The turret of a wafer cassette elevator swings 90° on one vertical shaft, which carries it, joins it to its belt pulley and is made 200 times a year. Heights count from the lower face of the lower bearing: two 6004 bearings (bore 20 mm, inner ring 27 mm) sit at 0 to 12 and 81 to 93 mm, a detent ring with a 5 x 5 x 14 mm key fills 65 to 81 mm, a loose spacer fills the rest, and an M20 x 1 lock nut, 6 mm high, clamps the stack from below. The pulley's 16 mm bore, with the same size of key, lies between -26 and -8 mm; the turret's hub, 16 mm bore, seats at 152 mm, is 19.5 mm deep inside and is driven by a 4 mm cross pin at 156 mm. An M6 screw holds each of them endwise; the drive gives up to 6 N·m, and weight and a push tip the hub with 60 N·m. Seen from above, the cross pin lies 45° anticlockwise from the pulley's key, and the detent ring's key lies opposite the pulley's.

Tipping, not torque, sizes this shaft. The weakest place is the 16 mm upper end where the cross pin passes: the section modulus there is about 402 - 4 x 16² / 6 = 231 mm³, so 60 N·m gives at most 260 MPa. Plain 303 stainless yields near 240 MPa, so I take 17-4PH, turned from bar.

A 25 mm collar stops the upper inner ring, and the lock nut pulls the whole stack against it. The bearing journals are ground to 20 mm. Between them the shaft is relieved to 19 mm, which keeps the ground lengths short. The thread ends in a groove, so the nut can run up to the lower ring.

The lower end stops 0.5 mm inside the pulley and the upper end 1 mm below the hub's inner floor, so each M6 screw clamps its part and doesn't bottom on the shaft. A 5 mm cross hole above the collar takes a bar that holds the shaft while the nut is tightened.

CAD program (CadQuery, mm):

```python
"""Spindle. z = 0 is its lower end, 25.5 below the lower face of the lower bearing; the constants' heights count from 62 below that face."""

import math
import cadquery as cq


def polar(radius, angle):
    return radius * math.cos(math.radians(angle)), radius * math.sin(math.radians(angle))


PITCH = {2.5: 0.45, 3: 0.5, 4: 0.7, 5: 0.8, 6: 1, 8: 1.25, 12: 1.75}
FINE_PITCH = 1
RELIEF = {0.5: (0.8, 1.3), 0.7: (1.1, 1.3), 0.8: (1.3, 1.5), 1: (1.6, 2)}  # by pitch: under the thread's diameter, width
DOWEL_FIT = 0.02
HOUSING_Z = 62
SPINDLE_BEARING = (20, 27, 42, 12)  # 6004: bore, inner ring, outside, width
UPPER_BEARING_Z = 143
SPINDLE_D, SPINDLE_END_D = 19, 16
SPINDLE_Z, PULLEY_SHOULDER_Z, HUB_SHOULDER_Z, SPINDLE_TOP = 36.5, 54, 214, 232.5
COLLAR_D, COLLAR_H, COLLAR_Z, LOWER_JOURNAL_Z = 25, 4, UPPER_BEARING_Z + SPINDLE_BEARING[3], HOUSING_Z + 2
TOMMY_HOLE_D, TOMMY_HOLE_Z = 5, 182
KEY_W = 5
KEY_L = 14
KEY_Z = 45
KEY_DEPTH = 3
DRIVE_PIN_D = 4
DRIVE_PIN_Z = 218
DRIVE_PIN_ANGLE = 45
DETENT_RING_H = 16
DETENT_RING_Z, DETENT_TRACK = UPPER_BEARING_Z - DETENT_RING_H, DETENT_RING_H - 1
DETENT_Z = DETENT_RING_Z + DETENT_TRACK / 2
SPINDLE_WAIST = (HOUSING_Z + SPINDLE_BEARING[3] + 4, DETENT_RING_Z - 4)


def turned(*profile):
    """Revolves a profile of (diameter, z) about the z axis."""
    return cq.Workplane("XZ").polyline([(d / 2, z) for d, z in profile]).close().revolve(360, (0, 0), (0, 1))


def tapped(z, into, d, depth, further=3):
    """A blind thread on the axis, going up (1) or down (-1) from z; the tap drill goes some pitches further."""
    drill = d - PITCH[d]
    drill_depth = depth + further * PITCH[d]
    return turned((0, z), (d, z), (d, z + into * depth), (drill, z + into * depth),
                  (drill, z + into * drill_depth), (0, z + into * (drill_depth + 0.3 * drill)))


def relief(d, shoulder, toward, pitch):
    """The groove in which an outside thread runs out; the thread lies above (1) or below (-1) it."""
    under, width = RELIEF[pitch]
    return turned((d - under, shoulder), (d + 0.1, shoulder), (d + 0.1, shoulder + toward * width), (d - under, shoulder + toward * width))


journal, end = SPINDLE_BEARING[0], SPINDLE_END_D - 0.02
low, high = SPINDLE_WAIST
steps = [(0, SPINDLE_Z), (end - 1, SPINDLE_Z), (end, SPINDLE_Z + 0.5), (end, PULLEY_SHOULDER_Z), (journal - 1.4, PULLEY_SHOULDER_Z),
         (journal, PULLEY_SHOULDER_Z + 0.7), (journal, low), (SPINDLE_D, low + 2), (SPINDLE_D, high - 2), (journal, high), (journal, COLLAR_Z),
         (COLLAR_D, COLLAR_Z), (COLLAR_D, COLLAR_Z + COLLAR_H - 0.5), (COLLAR_D - 1, COLLAR_Z + COLLAR_H), (SPINDLE_D, COLLAR_Z + COLLAR_H),
         (SPINDLE_D, HUB_SHOULDER_Z), (end, HUB_SHOULDER_Z), (end, SPINDLE_TOP - 0.5), (end - 1, SPINDLE_TOP), (0, SPINDLE_TOP)]

tommy_hole = (
    cq.Workplane("XZ", origin=(0, 0, TOMMY_HOLE_Z - SPINDLE_Z))
    .circle(TOMMY_HOLE_D / 2)
    .extrude(SPINDLE_D / 2, both=True)
)
drive_pin_hole = (
    cq.Workplane(cq.Plane(origin=(0, 0, DRIVE_PIN_Z - SPINDLE_Z), xDir=(0, 0, 1), normal=(*polar(1, DRIVE_PIN_ANGLE), 0)))
    .circle((DRIVE_PIN_D - DOWEL_FIT) / 2)
    .extrude(SPINDLE_END_D / 2, both=True)
)
pulley_keyway = (
    cq.Workplane("YZ", origin=(SPINDLE_END_D / 2 - KEY_DEPTH, 0, KEY_Z - SPINDLE_Z))
    .slot2D(KEY_L, KEY_W, 90)
    .extrude(KEY_W)
)
detent_keyway = (
    cq.Workplane("YZ", origin=(KEY_DEPTH - journal / 2, 0, DETENT_Z - SPINDLE_Z))
    .slot2D(KEY_L, KEY_W, 90)
    .extrude(-KEY_W)
)

result = (
    turned(*[(d, z - SPINDLE_Z) for d, z in steps])
    .cut(relief(journal, LOWER_JOURNAL_Z - SPINDLE_Z, -1, FINE_PITCH))
    .cut(tapped(0, 1, 6, 12))
    .cut(tapped(SPINDLE_TOP - SPINDLE_Z, -1, 6, 8, further=2))
    .cut(tommy_hole)
    .cut(drive_pin_hole)
    .cut(pulley_keyway)
    .cut(detent_keyway)
)
```
